A floor-standing machine has levelling feet under its front legs, set back behind the panels. Shoes and trolley wheels get in there. We need a toe guard for each front leg.

- Datum: the floor, and the front plane of the machine.
- The leg is a 100 mm square steel tube. Its front face is 62 mm behind the front plane, and its lower end is 40 mm above the floor.
- The panel above ends 75 mm over the floor and must come off without touching the guard.
- The guard stays behind the front plane and at least 10 mm above the floor, so that the feet can be levelled.
- Load: 500 N pushed backward at its lower edge.
- Workshop floor, wet cleaning.
- 24 a year.

The guard has to reach forward from the leg and then down, so one bend does the job. I laser-cut it from 5 mm S235, which welds straight to the leg and is coated with it.

It is 100 mm wide, like the leg. The level part runs 58 mm forward from the leg and ends 4 mm behind the front plane. It is welded on with its top 32 mm above the leg's lower end, which is 72 mm above the floor and leaves 3 mm under the panel. A gap of 1 mm would be too little: a welded frame can be 2 mm out, and the panel would then catch on the guard. The front part hangs 59 mm down, to 13 mm above the floor. With the guard 2 mm too high there is still 1 mm under the panel, and with it 2 mm too low still 11 mm above the floor.

The 500 N at the lower edge acts about 56.5 mm below the middle of the level part. That is 28 Nm. The corners at the leg are rounded, which leaves 90 × 5² / 6 = 375 mm³ there, so the stress is 75 MPa, well inside S235's 235 MPa. The inner bend radius equals the thickness, so the plate bends without cracking. The front part has an 8 mm hole in the middle of its width, 31 mm below the guard's top.

The model, in build123d:

```python
"""Floor tab, drawn upside down: z = 0 is the top of the level part, 72 above the floor, and z points to the floor.
y = 0 is the guard's front face, and y points forward; the machine's leg is at y = -58."""

import math
from collections import defaultdict
from build123d import *

SKIN = 2
HEM = 20
LEG = (100, 100, 4)
BAR = (40, 40, 3)
FRAME_Y = HEM + SKIN + BAR[0]  # front face of the machine's leg, behind the front plane
FLOOR_TAB = (LEG[0], 59, 5)
TAB_Y = 4
TAB_HOLE = (8, 31)  # diameter, and distance below the guard's top
PITCHES = {2: 0.4, 2.5: 0.45, 3: 0.5, 4: 0.7, 5: 0.8, 6: 1, 8: 1.25, 9: 0.75, 10: 1.5, 12: 1.75, 16: 2}  # thread pitches: coarse, but for M9 x 0.75
Z = Vector(0, 0, 1)
CUT = Mode.SUBTRACT


def outline(*corners):
    """A face through corners (x, y); a third number rounds the corner, or chamfers it if negative."""
    points, ends, edges = [Vector(c[0], c[1]) for c in corners], [], []
    for i, (p, corner) in enumerate(zip(points, corners)):
        size = corner[2] if len(corner) > 2 else 0
        u, v = (points[i - 1] - p).normalized(), (points[(i + 1) % len(points)] - p).normalized()
        half = math.radians(u.get_angle(v)) / 2
        back = size / math.tan(half) if size > 0 else -size
        ends.append((p + u * back, p + (u + v).normalized() * (size / math.sin(half) - size) if size > 0 else None, p + v * back))
    for (a, middle, b), following in zip(ends, ends[1:] + ends[:1]):
        if (b - a).length > 1e-6:
            edges.append(Edge.make_line(a, b) if middle is None else Edge.make_three_point_arc(a, middle, b))
        if (following[0] - b).length > 1e-6:
            edges.append(Edge.make_line(b, following[0]))
    face = Face(Wire(edges))
    return face if face.normal_at().Z > 0 else -face


def flange(a, b, t, depth, r=None):
    """Bends the sheet (z = 0 to t) at the edge a to b, which has the sheet on its left: up, or down if depth is negative."""
    a, b = Vector(*a), Vector(*b)
    r, up = r or t, math.copysign(1, depth)
    corners = [(0, 0), (r + t, 0, r + t), (r + t, abs(depth)), (r, abs(depth)), (r, t, r), (0, t)]
    section = outline(*[(c[0], c[1] if up > 0 else t - c[1], *c[2:]) for c in corners])
    extrude(Plane(a, x_dir=(b - a).cross(Z), z_dir=a - b) * section, (b - a).length, dir=b - a)


HOLES = defaultdict(list)  # by piece, in its own coordinates: place, diameter, depth, kind and thread
HOLES["Floor tab"].append((Pos(0, 0, TAB_HOLE[1]) * Rot(-90, 0, 0), TAB_HOLE[0], FLOOR_TAB[2], "plain", 0))  # from the front face backward


def drill_holes(piece):
    """Cuts the holes that HOLES lists for a piece."""
    tools = []
    for at, d, depth, kind, thread in HOLES[piece]:
        half = [(0, 0.6), (d / 2, 0.6), (d / 2, -depth), (0, -depth)]
        if kind == "tap" and thread < depth:
            core = (d - PITCHES[d]) / 2
            half[2:] = [(d / 2, -thread), (core, -thread), (core, -depth), (0, -depth)]
        if kind == "sunk":
            head = 1.12 * thread
            half[1:2] = [(head + 0.6, 0.6), (d / 2, d / 2 - head)]
        tools.append(at * Solid.revolve(Plane.XZ * outline(*half), 360, Axis.Z))
    if tools:
        add(tools, mode=CUT)


def make_angle(w, leg, depth, t, piece, r=None):
    """A bracket with one bend: a leg along -y from the corner, and a flange up z."""
    bend = -t - (r or t)
    with BuildPart() as part:
        extrude(outline((-w / 2, -leg, t), (w / 2, -leg, t), (w / 2, bend), (-w / 2, bend)), t)
        flange((w / 2, bend), (-w / 2, bend), t, depth, r)
        drill_holes(piece)
    return part.part


result = make_angle(FLOOR_TAB[0], FRAME_Y - TAB_Y, *FLOOR_TAB[1:], 'Floor tab')
```
